Design the pinion for a small coreless motor that drives a servo's gear train. Heights are from the motor's mounting face.

The shaft is 1.2 mm across and ends at 3.9 mm. The motor's nose stands 1.0 mm high. The pinion drives a soft steel wheel of 51 teeth, module 0.3, 20° pressure angle, profile shift -0.45, at 9.0 mm centres. The wheel's teeth lie between 2.9 and 3.7 mm. On assembly the fitted pinion passes up through a 4.1 mm hole, and there is a roof at 4.3 mm.

It runs at up to 18,000 rpm and transmits 15.1 mN·m at stall, greased, in a closed case. Quantity: 50,000 a year.

The centres settle the tooth count: 2 × 9.0 / 0.3 - 51 = 9. So few teeth would be undercut, so the profile is shifted out by 0.45, which matches the wheel. The tips are topped to keep a usable land. That makes the pinion 3.48 mm across, and it passes the 4.1 mm hole.

The tooth force at stall is only 15.1 / 1.35 = 11 N, so free-cutting brass is enough and needs no hardening. The blank is turned and drilled from rod, reamed to size and hobbed.

A key or screw has no room: between the 2.22 mm root circle and the bore there is 0.52 mm of metal. The bore is therefore 0.015 mm under the shaft, for a press fit. The wheel uses just 0.8 mm of face, but the pinion is 2.2 mm long, from 1.7 to 3.9 mm, to give that fit length to grip. Tooth wear at full speed remains to be tested.

The part in OpenSCAD (millimetres):

```openscad
// Motor pinion. Z is the shaft's axis and points away from the motor, whose mounting face is at Z = 2.5.

$fn = 96;
ARC_STEPS = 16;  // segments in each arc of a tooth's outline

PRESSURE_ANGLE = 20;
SHIFT = 0.45;  // in modules; pinions are shifted out and topped to a land of 0.35 to 0.5 modules
TOPPING = 0.15;  // in modules
FAST_THINNING = 0.03;  // in mm
MODULE = 0.3;
TEETH = 9;
MOTOR_SHAFT_D = 1.2;
MOTOR_PRESS = 0.015;
MOTOR_PINION_Z = [4.2, 6.4];
MOTOR_PINION_BORE = MOTOR_SHAFT_D - MOTOR_PRESS;

tip_d = MODULE * (TEETH + 2 + 2 * (SHIFT - TOPPING));
root_d = MODULE * (TEETH - 2.5 + 2 * SHIFT);

function polar(r, angle) = r * [cos(angle), sin(angle)];

// Points of the arc from a through b to c, without c itself.
function arc(a, b, c) =
    let (
        u = b - a,
        v = c - b,
        chord = c - a,
        sweep = 2 * atan2(cross(u, v), u * v),
        centre = (a + c) / 2 + [-chord.y, chord.x] / (2 * tan(sweep / 2)),
        r = norm(a - centre),
        from = atan2(a.y - centre.y, a.x - centre.x)
    )
    [for (k = [0 : ARC_STEPS - 1]) centre + polar(r, from + sweep * k / ARC_STEPS)];

// Roll of the involute, in radians, at a diameter.
function roll(d, base) = sqrt(max(pow(d / 2 / base, 2) - 1, 0));

// Radius and half angle of a tooth at five steps up its involute, from where its root fillet ends.
function flank(tip) =
    let (
        alpha = PRESSURE_ANGLE,
        base = MODULE * TEETH / 2 * cos(alpha),
        thickness = MODULE * (PI / 2 + 2 * SHIFT * tan(alpha)) - FAST_THINNING,
        half = (thickness / (MODULE * TEETH) + tan(alpha)) * 180 / PI - alpha,
        low = roll(root_d + MODULE, base),
        high = roll(tip, base)
    )
    [for (k = [0 : 4])
        let (t = low + (high - low) * k / 4)
        [base * norm([1, t]), half - t * 180 / PI + atan(t)]];

// The outline of a spur gear with fully rounded roots, with a tooth on +X.
module toothed(tip) {
    steps = flank(tip);
    pitch = 360 / TEETH;
    top = steps[4][0];

    polygon([
        for (k = [0 : TEETH - 1])
            let (
                a = k * pitch,
                right = [for (s = steps) polar(s[0], a - s[1])],
                left = [for (s = steps) polar(s[0], a + s[1])],
                next = polar(steps[0][0], a + pitch - steps[0][1])
            )
            each concat(
                arc(right[0], right[1], right[2]),
                arc(right[2], right[3], right[4]),
                arc(right[4], polar(top, a), left[4]),
                arc(left[4], left[3], left[2]),
                arc(left[2], left[1], left[0]),
                arc(left[0], polar(root_d / 2, a + pitch / 2), next)
            )
    ]);
}

module pinion() {
    low = MOTOR_PINION_Z[0];
    high = MOTOR_PINION_Z[1];

    translate([0, 0, low])
        linear_extrude(height = high - low)
            difference() {
                intersection() {
                    circle(d = tip_d);
                    toothed(tip_d + 0.1 * MODULE);
                }
                circle(d = MOTOR_PINION_BORE);
            }
}

pinion();
```
